A leg of a walking robot leaves its turning frame at an angle. This part joins them and also traps a second, upright leg.

Datum: the frame's turning axis at mid-height, x outboard.
- Frame: flat back at x = 26 mm, y = ±12.5, z = ±24. Two 2.2 mm tapping screws stand out of it by 5.4 mm at y = 8, z = ±16.
- Long leg: flat sheet on a vertical plane through (29.5, 22.5), running inboard at 44° to x. M2 screws at 0 and 23.5 mm along it, z = ±15.5.
- Upright leg: 2.38 mm sheet on the frame's back; a 10 mm tongue with wings to y = ±11.3, z = ±12.8, and 13 mm wide below z = −20. A second bracket traps its other half.
- Loads: 2.6 N upward at the long leg's foot, 216 mm along; 3.6 N upward from the upright leg.
- Four a year, on left and right corners.

Two seats at an odd angle, with a pocket between them, make this a printed piece. It is solid ABS, built up from the long leg's seat.

A 3.5 mm wall carries the long leg, with pockets for four M2 nuts on its inner face. Triangular webs, 3 mm thick at top and bottom, tie the wall to a nose behind the frame. The space between the webs is open, so the nuts can be put in.

The foot's 2.6 N acts about 164 mm sideways from the nose screws. They are 32 mm apart, so each sees about 13 N of shear. The foot also lies 152 mm inboard of the frame's back, which puts about 11 N of pull on the upper screw. The screws' pilots are drilled to 1.7 mm, and the screws bite 5.4 mm.

A pocket as deep as the sheet closes over one wing of the upright leg. The nose still seats on the frame above and below it. The pocket has no play in depth, so a wing that holds the nose off the frame is sanded to fit. Steps at z = ±20 take the leg's shoulder. Because the bracket is symmetrical about mid-height, it can be turned over to serve the other side.

The model, in CadQuery:

```python
"""Corner bracket. Lies on the leg's seat: x along the leg, y upright. Either way up it serves either side.

The origin is the brief's (29.5, 22.5, 0), and y points down. The yoke is the brief's frame, the swing axis its turning axis.
"""

import math
import cadquery as cq

M2_NUT_AF, M2_NUT_H = 4, 1.6
TAPPING_L = 8
TAPPING_PILOT = 1.7
NUT_PLAY = 0.25  # across the flats of a printed pocket
EDGE_BREAK, LEAD_IN = 0.3, 0.5
FRAME_W = 25
YOKE_BACK = 26
YOKE_HALF = 24
YOKE_GRID = 8
BRACKET_SCREW_Y, BRACKET_SCREW_Z = YOKE_GRID, 2 * YOKE_GRID
LEG_T, LEG_ANGLE = 2.38, 44  # 3/32 inch sheet
LEG_SEAT = (29.5, 22.5)  # first screws on the bracket's face, from the swing axis
LEG_HOLE_D, LEG_HOLE_U, LEG_HOLE_Z = 2.4, 23.5, 15.5
LEG_HOLES = [(u, s * LEG_HOLE_Z) for u in (0, LEG_HOLE_U) for s in (1, -1)]
BRACKET_NOSE, BRACKET_TIP = -9.5, 28.5
BRACKET_WALL, BRACKET_WEB, BRACKET_BEVEL = 3.5, 3, 4
BRACKET_SIDE = FRAME_W / 2 + 0.3
BRACKET_WEB_BREAK, BRACKET_BLEND = 3.5, 2
BRACKET_MARK, BRACKET_MARK_D = (15.5, 22), 1.2
NOSE_HALF, NOSE_STEP_Y = 20, 9.5
SLOT_HALF, NOSE_TIP_X = 5.25, 30
WING_Y, WING_Z, WING_PLAY = 11.3, 12.8, 0.3  # the tongue's wings lie in pockets under the brackets' noses, with play above and below
SIN, COS = math.sin(math.radians(LEG_ANGLE)), math.cos(math.radians(LEG_ANGLE))
SIDES = (1, -1)


def over_corners(across_flats):
    return across_flats / math.cos(math.radians(30))


def nut_pocket(across_flats, depth):
    """The room for a nut, from its mouth at z = 0 downward, with a lead-in."""
    lead_in = (
        cq.Workplane("XY")
        .polygon(6, over_corners(across_flats + NUT_PLAY + 2 * EDGE_BREAK))
        .workplane(offset=-EDGE_BREAK)
        .polygon(6, over_corners(across_flats + NUT_PLAY))
        .loft()
    )
    room = (
        cq.Workplane("XY")
        .workplane(offset=-EDGE_BREAK)
        .polygon(6, over_corners(across_flats + NUT_PLAY))
        .extrude(-(depth - EDGE_BREAK))
    )
    return lead_in.union(room)


def on_bracket(x, y):
    """A point (x, y) from the brief's datum as (u along the leg, depth behind the leg's seat)."""
    dx, dy = x - LEG_SEAT[0], y - LEG_SEAT[1]
    return (-dx * COS + dy * SIN, -dx * SIN - dy * COS)


def in_plan(u, depth):
    return (LEG_SEAT[0] - u * COS - depth * SIN, LEG_SEAT[1] + u * SIN - depth * COS)


web_x = in_plan(BRACKET_TIP, BRACKET_WALL)[0]
u, depth = on_bracket(YOKE_BACK, 0)
seat = cq.Plane(origin=(u, 0, depth), xDir=(0, 1, 0), normal=(-COS, 0, -SIN))  # the yoke's back
nose_x = in_plan(BRACKET_NOSE, 0)[0]
corner = on_bracket(YOKE_BACK, BRACKET_SIDE)
around_yoke = [(web_x, BRACKET_SIDE + BRACKET_WEB_BREAK), (web_x + BRACKET_WEB_BREAK, BRACKET_SIDE), (YOKE_BACK, BRACKET_SIDE), (YOKE_BACK, SLOT_HALF), (NOSE_TIP_X, SLOT_HALF)]
inner, pocket = YOKE_HALF - BRACKET_WEB, nut_pocket(M2_NUT_AF, M2_NUT_H)

bracket = (
    cq.Workplane("XZ")
    .polyline([(BRACKET_NOSE, 0), (BRACKET_TIP, 0), (BRACKET_TIP, BRACKET_WALL), *(on_bracket(*p) for p in around_yoke)])
    .close()
    .extrude(YOKE_HALF, both=True)
)

# room between the two webs, which blend into the wall
bracket = bracket.cut(
    cq.Workplane("YZ")
    .workplane(offset=corner[0])
    .polyline([(-inner, BRACKET_WALL), (inner, BRACKET_WALL), (inner, BRACKET_TIP), (-inner, BRACKET_TIP)])
    .close()
    .extrude(2 * BRACKET_TIP)
    .edges("|X and <Z")
    .fillet(BRACKET_BLEND)
)

# pocket for the upright leg's wing; above and below it the nose seats on the yoke
bracket = bracket.cut(
    cq.Workplane(seat).rect(2 * (WING_Z + WING_PLAY), 2 * WING_Y).extrude(LEG_T)
)
# its lead-in
bracket = bracket.cut(
    cq.Workplane(seat)
    .rect(2 * (WING_Z + WING_PLAY + LEAD_IN), 2 * (WING_Y + LEAD_IN))
    .workplane(offset=LEAD_IN)
    .rect(2 * (WING_Z + WING_PLAY), 2 * WING_Y)
    .loft()
)

for s in SIDES:  # bevels above and below the nose
    bracket = bracket.cut(
        cq.Workplane("XY")
        .polyline([(BRACKET_NOSE + BRACKET_BEVEL, s * YOKE_HALF), (2 * BRACKET_NOSE, s * YOKE_HALF), (2 * BRACKET_NOSE, s * NOSE_HALF), (BRACKET_NOSE, s * NOSE_HALF)])
        .close()
        .extrude(BRACKET_TIP)
    )

for s in SIDES:  # steps on which the upright leg's shoulder bears
    bracket = bracket.cut(
        cq.Workplane("XZ")
        .workplane(offset=s * NOSE_HALF)
        .polyline([on_bracket(x, y) for x, y in ((YOKE_BACK - 1, 0), (nose_x, 0), (nose_x, NOSE_STEP_Y), (YOKE_BACK - 1, NOSE_STEP_Y))])
        .close()
        .extrude(s * YOKE_HALF)
    )
bracket = (
    bracket.edges()
    .filter(lambda e: abs(abs(e.Center().y) - NOSE_HALF) < 0.01 and abs(seat.toLocalCoords(e.Center()).z) < 0.01)
    .chamfer(LEAD_IN)
)

for u, z in LEG_HOLES:
    bracket = bracket.cut(pocket.translate((u, z, BRACKET_WALL)))
bracket = bracket.cut(
    cq.Workplane("XY").pushPoints(LEG_HOLES).circle(LEG_HOLE_D / 2).extrude(BRACKET_WALL)
)

u, depth = on_bracket(YOKE_BACK, BRACKET_SCREW_Y)
bracket = bracket.cut(
    cq.Workplane(cq.Plane(origin=(u, 0, depth), xDir=(0, 1, 0), normal=(-COS, 0, -SIN)))
    .pushPoints([(s * BRACKET_SCREW_Z, 0) for s in SIDES])
    .circle(TAPPING_PILOT / 2)
    .extrude(2 * TAPPING_L)
)

bracket = bracket.cut(
    cq.Workplane("XZ")
    .pushPoints([on_bracket(*BRACKET_MARK)])
    .circle(BRACKET_MARK_D / 2)
    .extrude(YOKE_HALF, both=True)
)

result = bracket
```
